- Function: keeps the two upright frame plates of a robot's torso square to each other at the front, and holds the chest cover.
- Datum: torso centreline for widths; heights from the waist seat.
- Frame plates: 10 mm thick, from 50 to 60 mm off the centreline on each side. Their front edges are flush and have M5 threads, 10 deep, at heights 110 and 230.
- Chest cover: four bosses with 2.3 mm pilot holes, 78 mm to each side at heights 178 and 218, facing the frame. Their screws have to be driven from behind. The cover is formed plastic and its place scatters by about half a millimetre.
- Converter: a box 13 mm thick on the outside of the right frame plate, at heights 158 to 232, from 20 to 94 mm behind the plates' front edges.
- Free room: 100 mm to each side, heights 85 to 260.
- A loaded arm held out sideways bends its frame plate outward with 110 N m, shared equally between the torso's front and rear.
- Hidden and dry; 100 a year.

The frame's edges share one plane and the bosses can end in another just in front, so a flat sheet does the job: 5 mm 5052, laser-cut, drilled and anodised.

It is screwed to both frame plates with four M5. The two screws on each side are 120 mm apart. At about 6 kN and a friction of 0.15 each slips at 0.9 kN, so a pair holds 0.9 × 120 = 108 N m, about twice the front's share of 55.

Below, the sheet is 124 mm wide, just past the frame. From a height of 150 mm it widens, to 176 mm at about 165, because the chest cover's bosses stand outside the frame plates. There a screwdriver can pass beside the frame from behind, with 18 mm from the plate to the screw's axis. On the right the converter takes 13 of them and leaves 5, enough for a 6 mm shank, which has to be 100 mm long to keep the handle behind the converter. Those holes are 4 mm for 2.9 mm screws, which lets the cover settle where it was formed.

A 52 × 104 mm window with 20 mm corners takes out about 70 g and leaves a closed frame round it.

The part in build123d (millimetres):

```python
"""Front brace, drawn lying flat: x runs from the torso's centreline, y is the height over the waist seat, and z = 0 lies on the frame plates' front edges, with z pointing forward."""

import math
from collections import namedtuple
from build123d import *

PITCH = {2: 0.4, 2.5: 0.45, 3: 0.5, 4: 0.7, 5: 0.8, 6: 1, 8: 1.25, 10: 1.5}
TAP_DRILL = {2: 1.6, 2.5: 2.05, 3: 2.5, 4: 3.3, 5: 4.2, 6: 5, 8: 6.8, 10: 8.5}
CLEARANCE = {2: 2.4, 2.5: 2.9, 3: 3.4, 4: 4.5, 5: 5.5, 6: 6.6, 8: 9, 10: 11}
COUNTERBORE = {3: 6.5, 4: 8, 5: 10, 6: 11, 8: 15}
SUNK_HEAD = 2.24  # a countersunk head, in diameters
TAPPING_CLEAR = 3.4
Bore = namedtuple("Bore", "at way d depth kind mouth through", defaults=("drill", None, True))


def corners(x, y, x0=0.0, y0=0.0):
    return [(x0 + i * x, y0 + j * y) for i in (-1, 1) for j in (-1, 1)]


def face_at(origin, normal, x_dir=None):
    """A face to drill from or to screw against: its z points out of the work."""
    return Plane(origin, x_dir or ((0, 1, 0) if abs(normal[0]) > 0.9 else (1, 0, 0)), normal)


def level(z, way=1):
    """The face at height z that looks up (1) or down (-1)."""
    return face_at((0, 0, z), (0, 0, way))


def bores(face, spots, d, depth, kind="drill", mouth=None, through=True):
    return [Bore(face.from_local_coords((*p, 0)), -face.z_dir, d, depth, kind, mouth, through) for p in spots]


def clear(face, spots, thread, depth, sunk=None):
    """Through holes for screws. sunk: the depth of a counterbore, or 0 for a countersink."""
    mouth = None if sunk is None else (COUNTERBORE[thread], sunk) if sunk else (SUNK_HEAD * thread + 0.1, 0)
    return bores(face, spots, CLEARANCE[thread], depth, mouth=mouth)


def tapped(face, spots, thread, depth, through=False):
    return bores(face, spots, thread, depth, "tap", through=through)


def drill(holes):
    """Cuts the holes from the part in hand. A blind thread's core hole goes three pitches further."""
    tools = []
    for hole in holes:
        section = [(hole.d / 2, -0.5), (hole.d / 2, hole.depth)]
        if hole.mouth:
            wide, deep = hole.mouth[0] / 2, hole.mouth[1]
            section[:1] = [(wide, -0.5), (wide, deep), (hole.d / 2, deep)] if deep else [(wide + 0.5, -0.5), (hole.d / 2, wide - hole.d / 2)]
        if hole.kind == "tap" and not hole.through:
            section += [(TAP_DRILL[hole.d] / 2, hole.depth + extra) for extra in (0, 3 * PITCH[hole.d])]
        tool = Solid.revolve(half_section([(0, -0.5), *section, (0, section[-1][1])]), 360, Axis.Z)
        tools.append(tool.moved(Plane(hole.at, z_dir=hole.way).location))
    add(tools, mode=Mode.SUBTRACT)


def chamfered(points):
    """The corners of a closed outline, with each (r, z, chamfer) broken by that much."""
    out = []
    for k, p in enumerate(points):
        if len(p) == 2:
            out.append(p)
            continue
        for q in (points[k - 1], points[(k + 1) % len(points)]):
            share = p[2] / math.dist(p[:2], q[:2])
            out.append((p[0] + (q[0] - p[0]) * share, p[1] + (q[1] - p[1]) * share))
    return out


def half_section(points):
    """The face that is revolved about z: (r, z) corners, or (r, z, chamfer)."""
    return Face(Wire.make_polygon([(r, 0, z) for r, z in chamfered(points)]))


def outline(points, at=Plane.XY):
    """A flat face through (x, y) corners, or (x, y, radius) where a corner is rounded."""
    legs = []
    for k, p in enumerate(points):
        here, before, after = (Vector(*q[:2]) for q in (p, points[k - 1], points[(k + 1) % len(points)]))
        if len(p) == 2 or not p[2]:
            legs.append((here, None, here))
            continue
        u, v = (before - here).normalized(), (after - here).normalized()
        half = math.radians(u.get_angle(v)) / 2
        reach = p[2] / math.tan(half)
        legs.append((here + u * reach, here + (u + v).normalized() * (p[2] / math.sin(half) - p[2]), here + v * reach))
    edges = []
    for (start, middle, end), following in zip(legs, legs[1:] + legs[:1]):
        if middle is not None:
            edges.append(Edge.make_three_point_arc(start, middle, end))
        if (following[0] - end).length > 1e-6:
            edges.append(Edge.make_line(end, following[0]))
    face = Face(Wire(edges))
    return at * (face if face.normal_at().Z > 0 else -face)


def rectangle(x0, x1, y0, y1, radius=0.0, at=Plane.XY):
    return outline([(x0, y0, radius), (x1, y0, radius), (x1, y1, radius), (x0, y1, radius)], at)


def both_sides(points):
    """An outline from its right half."""
    return [*points, *((-p[0], *p[1:]) for p in reversed(points) if p[0])]


FRAME_X = 50
FRAME_T = 10
BRACE_T = 5
BRACE_SCREWS = (110, 230)
CHEST_BOSSES, BACK_WELLS = corners(78, 20, 0, 198), corners(38, 40, 0, 180)


def brace_outline(front):
    edge = FRAME_X + FRAME_T + 2
    return outline(both_sides([(edge, 92, 6), (edge, 150, 10), (88, 165, 8), (88, 250, 8)]) if front else both_sides([(edge, 88, 6), (edge, 250, 6)]))


def brace_window():
    return rectangle(-26, 26, 118, 222, 20)


def brace_screw_spots():
    return [(side * (FRAME_X + FRAME_T / 2), z) for side in (-1, 1) for z in BRACE_SCREWS]


def brace_holes(front):
    top = level(BRACE_T)
    return clear(top, brace_screw_spots(), 5, BRACE_T) + (bores(top, CHEST_BOSSES, TAPPING_CLEAR + 0.6, BRACE_T) if front else tapped(top, BACK_WELLS, 4, BRACE_T, True))


front = True

with BuildPart() as piece:
    extrude(brace_outline(front), BRACE_T)
    extrude(brace_window(), BRACE_T, mode=Mode.SUBTRACT)
    drill(brace_holes(front))

result = piece.part
```
